- Joins a toy barrier's boom to its servo; 20 a year.
- Datum: shaft axis, and the servo case's front face as height 0; x along the shut boom, mm.
- Servo case: reaches x = 16.5, 6.25 to either side. Its gear cover is 4 high, to radius 5.9, and to x = 8.8 in a strip 5.6 wide.
- Servo's horn: front face at height 8.7; hub 7 across; one arm along x, 1.4 thick, tapering from 5.4 to 3.8 wide at x = 14.5.
- Boom: 6 wide, back face at height 9.7, tail ending at x = -9.
- Screws along the shaft: 2 mm on the axis, 1.2 mm at x = 6.5 and 10.5.
- The stand below is notched from x = 4.3 to 12.3 for anything that reaches back.
- Load: servo stall, 0.16 N m; a car's push on the boom, 505 N mm towards the case, more than the spline should bear alone.

Horn and boom are 1 mm apart, and both must turn with the disc. A disc 2.6 mm thick has a pocket 0.8 mm deep for the horn in its back and a groove 0.8 mm deep for the boom in its face, each with 0.15 mm play per side. That leaves the 1 mm web between them, and the screws only clamp.

The push needs a second support. Two heels, 7.6 mm high, stand at the disc's rim on the boom's side and end 0.3 mm short of the servo's case. They run free in use and bear on the case when a car pushes. They start at radius 9.5 mm, outside the gear cover, and leave the horn's arm between them. The 25 mm diameter gives them that lever.

It is printed in solid PLA, face down, so pocket and heels grow upward. The groove's roof is a bridge; the screw holes are square and start under a 0.2 mm step, so they bridge too.

The part in CadQuery (millimetres):

```python
"""Hub disc. The pocket in the back keys the servo's horn, and the groove in the face keys the boom.

z = 0 is the disc's back, 7.9 mm in front of the servo case's front face; SERVO_H and SPLINE_Z count from the back of the case.
"""

import cadquery as cq

M2_CLEAR = 2.4
LEAD_IN = 0.4
EDGE_BREAK = 0.3
SERVO_H = 22.5
SPLINE_Z = 29.5
SPLINE_L = 2.5
HORN_D = 7
HORN_H = 4.2
ARM_L = 14.5
ARM_ROOT_W = 5.4
ARM_TIP_W = 3.8
ARM_HOLE_PITCH = 2
ARM_HOLE_COUNT = 6
ARM_HOLES = [(ARM_L - k * ARM_HOLE_PITCH, 0) for k in range(ARM_HOLE_COUNT)]
DISC_D, DISC_T = 25, 2.6
POCKET_DEPTH, GROOVE_DEPTH, KEY_PLAY, BRIDGE_STEP = 0.8, 0.8, 0.15, 0.2
HEEL_R, HEEL_W, HEEL_PITCH, HEEL_GAP = 9.5, 2.4, 8, 0.3
HEEL_H = SPLINE_Z - SPLINE_L + HORN_H - POCKET_DEPTH - SERVO_H - HEEL_GAP
BOOM_TAIL = 9
BOOM_H = 6
ARM_SCREWS = ARM_HOLES[2::2]
ARM_CLEAR = 1.6


def horn_plan(gap=0):
    """Outline of the SG90's single-arm horn."""
    root, tip = ARM_ROOT_W / 2 + gap, ARM_TIP_W / 2 + gap
    return (
        cq.Sketch()
        .circle(HORN_D / 2 + gap)
        .polygon([(0, -root), (ARM_L, -tip), (ARM_L, tip), (0, root), (0, -root)])
        .push([(ARM_L, 0)])
        .circle(tip)
        .reset()
        .clean()
    )


groove_w = BOOM_H + 2 * KEY_PLAY
pocket = cq.Workplane("XY").placeSketch(horn_plan(KEY_PLAY)).extrude(POCKET_DEPTH)
disc = (
    cq.Workplane("XY")
    .circle(DISC_D / 2)
    .extrude(DISC_T)
    .cut(pocket)
    .faces("<Z")
    .edges()
    .sort(lambda e: e.Length())[:-1]
    .chamfer(EDGE_BREAK)
)

top = cq.Workplane("XY", origin=(0, 0, DISC_T))
disc = disc.cut(
    top.moveTo(-BOOM_TAIL - KEY_PLAY, 0)
    .rect(DISC_D, groove_w, centered=(False, True))
    .extrude(-GROOVE_DEPTH)
)
for d, places in ((M2_CLEAR, [(0, 0)]), (ARM_CLEAR, ARM_SCREWS)):  # square, under a step, so that they print as bridges
    disc = disc.cut(top.pushPoints(places).rect(d, groove_w).extrude(-GROOVE_DEPTH - BRIDGE_STEP))
    disc = disc.cut(top.pushPoints(places).rect(d, d).extrude(-DISC_T))

# two heels run clear of the servo's case, and bear on it when a car pushes the shut boom
heels = (
    cq.Workplane("XY")
    .pushPoints([(0, side * HEEL_PITCH / 2) for side in (-1, 1)])
    .rect(DISC_D, HEEL_W, centered=(False, True))
    .extrude(-HEEL_H)
    .intersect(cq.Workplane("XY").circle(DISC_D / 2).circle(HEEL_R).extrude(-HEEL_H))
)
disc = disc.union(heels).faces("<Z").edges("%LINE").chamfer(LEAD_IN)

result = disc
```
